- A servo's third reduction stage needs a wheel that turns a pinion on its own axis. Together they form one compound gear.
- Datum: the pinion's shoulder at z 0, z toward its end; all in mm.
- Driving gear: 10 teeth, module 0.3, 20°, profile shift 0.4, centre distance 8.07, teeth from z 0 to 1.8. The ratio is 4.3:1.
- The carried pinion has 9 teeth, module 0.4, shift 0.35. From z 0 to 1.5 they are turned down to Ø3.7; their root is Ø2.88 with hob fillets.
- Torque at stall: 0.27 N·m, both ways, without slip.
- Neighbours: another wheel's face at z −0.3; a thrust face at z 1.6; a hub whose axis is 10.14 away, Ø6.58 at z 0, within its foot fillet.
- Greased, with some dust. 5,000 a year.

The ratio gives 43 teeth and a tip diameter of 13.5 mm. That passes the neighbouring hub with 10.14 − 6.75 − 3.29 = 0.10 mm.

The tooth force is 270 / 6.45 = 42 N on a 1.5 mm face. With a form factor of about 0.39 the root sees 42 / (1.5 × 0.3 × 0.39) = 240 MPa. Case-hardened 16MnCr5 carries that, and its hard flanks resist wear from the small pinion. The blank is turned, broached and hobbed, then hardened.

A plain press fit could slip, so the hole copies the pinion's turned-down teeth. It is 0.015 mm tight on their tips. Nine keys stand between them and end at Ø3.25, clear of the hob's fillets. They bear about 70 MPa at stall, over the length left beneath the lead-in.

The lead-in is a countersink on the side where the pinion enters. The web is left solid.

The part in CadQuery (millimetres):

```python
"""Wheel 3, drawn upside down: the pinion's shoulder (the brief's z 0) lies at z = 1.5 here, and the pinion's end at z = 0."""

from math import acos, cos, degrees, pi, radians, sin, tan
import cadquery as cq


class Gear:
    def __init__(self, module, teeth, shift=0):
        self.module = module
        self.teeth = teeth
        self.shift = shift

    @property
    def tip(self):
        return self.module * (self.teeth + 2 + 2 * self.shift)

    @property
    def root(self):
        return self.module * (self.teeth - 2.5 + 2 * self.shift)


WHEEL_3 = Gear(0.3, 43)
LONG_PINION = Gear(0.4, 9, 0.35)
PRESSURE_ANGLE, BACKLASH = 20, 0.015  # the backlash comes off each gear's teeth
WHEEL_3_FACE = 1.5
LONG_STUB_D = 3.7
STUB_PRESS = 0.015
LONG_KEY_BORE = 3.25
PIN_D = 1.5
PIN_LEAD = 0.1


def polar(radius, angle):
    return (radius * cos(radians(angle)), radius * sin(radians(angle)))


def teeth(gear, tip=None, root=None):
    """Involute teeth, one of them on +X, cut off at the diameter tip and joined by a circle of the diameter root."""
    pitch_r, root_r, tip_r = gear.module * gear.teeth / 2, (root or gear.root) / 2, (tip or gear.tip) / 2
    pressure = radians(PRESSURE_ANGLE)
    base_r = pitch_r * cos(pressure)
    thickness = gear.module * (pi / 2 + 2 * gear.shift * tan(pressure)) - BACKLASH

    def half_angle(r):
        roll = acos(min(base_r / r, 1))
        return degrees(thickness / (2 * pitch_r) + tan(pressure) - pressure - tan(roll) + roll)

    foot_r = max(root_r, base_r)
    foot_angle = half_angle(foot_r)
    flank_radii = (foot_r, (foot_r + tip_r) / 2, tip_r)
    step = 360 / gear.teeth

    outline = cq.Workplane("XY").moveTo(*polar(root_r, -foot_angle))
    for i in range(gear.teeth):
        middle = i * step
        rise = [polar(r, middle - half_angle(r)) for r in flank_radii]
        fall = [polar(r, middle + half_angle(r)) for r in reversed(flank_radii)]
        if foot_r > root_r:
            outline = outline.lineTo(*rise[0])
        outline = (
            outline.threePointArc(rise[1], rise[2])
            .threePointArc(polar(tip_r, middle), fall[0])
            .threePointArc(fall[1], fall[2])
        )
        if foot_r > root_r:
            outline = outline.lineTo(*polar(root_r, middle + foot_angle))
        outline = outline.threePointArc(
            polar(root_r, middle + step / 2), polar(root_r, middle + step - foot_angle)
        )
    return outline.close()


def key_hole_outline(pinion, stub, bore):
    """A wheel's hole: it presses on the tips of the pinion's turned-down teeth, and its keys stand between their flanks."""
    return teeth(pinion, tip=stub - STUB_PRESS, root=bore)


gear = WHEEL_3
face = WHEEL_3_FACE
pinion = LONG_PINION
stub = LONG_STUB_D
bore = LONG_KEY_BORE

result = (
    teeth(gear)
    .extrude(face)
    .cut(key_hole_outline(pinion, stub, bore).extrude(face))
    .faces(">Z")
    .workplane(origin=(0, 0, 0))
    .cskHole(PIN_D, stub + 2 * PIN_LEAD, 90)
)
```
